Inside a T-slot in an aluminium ram sits the counterpart of an adjustable end stop. The slot's neck is 11 mm wide, its lips are 5 mm thick, and the room behind them is 21 mm wide and 12 mm deep. The stop outside is 45 mm high and is held by two M10 screws, 24 mm apart along the slot, each pulling with 25 kN. The nut must slide freely when the screws are loose, mustn't turn, and mustn't crush the lips, whose proof stress is about 170 N/mm². One goes into each of 150 machines a year.

Pressure on the aluminium lips settles the size. A nut 20 mm wide overlaps the 11 mm neck by 9 mm in all. Over a length of 45 mm that makes 405 mm², and 50 kN presses with 123 N/mm², below the lips' proof stress. Two separate square nuts, 20 mm long, would press with 139 N/mm² and would have to be lined up one by one.

One bar with both threads also keeps the screws' spacing and can't turn in the slot. It has 1 mm of play in width and 2 mm in depth, so it slides easily. Its 10 mm thickness gives each M10 screw one diameter of thread in steel.

The nut is sawn from bright flat bar, drilled, tapped right through and zinc plated.

The model, in build123d:

```python
"""Stop nut."""

from collections import namedtuple
from build123d import *

Metric = namedtuple("Metric", "pitch clear counterbore head key")
METRIC = {3: Metric(0.5, 3.4, 6.5, 5.5, 2.5), 4: Metric(0.7, 4.5, 8, 7, 3), 5: Metric(0.8, 5.5, 9.5, 8.5, 4),
          6: Metric(1, 6.6, 11, 10, 5), 8: Metric(1.25, 9, 14, 13, 6), 10: Metric(1.5, 11, 18, 16, 8),
          12: Metric(1.75, 13.5, 20, 18, 10), 16: Metric(2, 17.5, 26, 24, 14)}
LEAD_IN = 0.5
DOWEL_SLOT_TRAVEL = 2
UP = (0, 0, 1)
Holes = namedtuple("Holes", "name kind way points d depth through pitch head sink", defaults=(0, 0, 0))


def tapped(name, way, points, m, depth, through=False, pitch=None):
    return Holes(name, "tap", way, points, m, depth, through, pitch or METRIC[m].pitch)


def core_d(holes):
    """The stock drill that goes before the tap."""
    return round(holes.d - holes.pitch + 0.01, 1)


def drill_depth(holes):
    """A blind thread is drilled three pitches deeper."""
    return holes.depth + (0 if holes.through else 3 * holes.pitch)


def seats(holes, lift=0):
    """Where the screws of a pattern bear."""
    return [Location(Plane(p, z_dir=holes.way)) * Pos(0, 0, lift - holes.sink) for p in holes.points]


def cut_dowel_slot(h):
    first, last = map(Vector, h.points)
    mouth = Plane((first + last) / 2, last - first, h.way)
    for wide, depth, taper in ((h.d, h.depth, 0), (h.d + 2 * LEAD_IN, LEAD_IN, 45)):
        with BuildSketch(mouth) as outline:
            SlotCenterToCenter(DOWEL_SLOT_TRAVEL, wide)
        extrude(outline.sketch, amount=-depth, taper=taper, mode=Mode.SUBTRACT)


def cut_holes(*patterns):
    """Hole features in the part that is being built."""
    for h in patterns:
        if h.kind == "slot":
            cut_dowel_slot(h)
            continue
        with Locations(*seats(h, h.sink)):
            if h.kind == "counterbore":
                CounterBoreHole(h.d / 2, h.head / 2, h.sink, h.depth)
            elif h.kind == "countersink":
                CounterSinkHole(h.d / 2, h.head / 2, h.depth, 90)
            elif h.kind == "ream":
                CounterSinkHole(h.d / 2, h.d / 2 + LEAD_IN, h.depth, 90)
            elif h.kind == "tap" and not h.through:
                CounterBoreHole(core_d(h) / 2, h.d / 2, h.depth, drill_depth(h))
            else:
                Hole(h.d / 2, h.depth)


def row(count, pitch, middle=0):
    return [middle + (k - (count - 1) / 2) * pitch for k in range(count)]


def grid(xs, ys, zs):
    """Rows of points, run to and fro."""
    return [(x, y, z) for j, (y, z) in enumerate((y, z) for y in ys for z in zs) for x in (xs if j % 2 == 0 else xs[::-1])]


STOP_SIDE = 45
STOP_SCREWS_Z = 24
STOP_NUT_W = 20
STOP_NUT_T = 10
STOP_THREADS = tapped("clamp", UP, grid([0], row(2, STOP_SCREWS_Z, STOP_SIDE / 2), [STOP_NUT_T]), 10, STOP_NUT_T, True)

with BuildPart() as nut:
    Box(STOP_NUT_W, STOP_SIDE, STOP_NUT_T, align=(Align.CENTER, Align.MIN, Align.MIN))
    cut_holes(STOP_THREADS)

result = nut.part
```
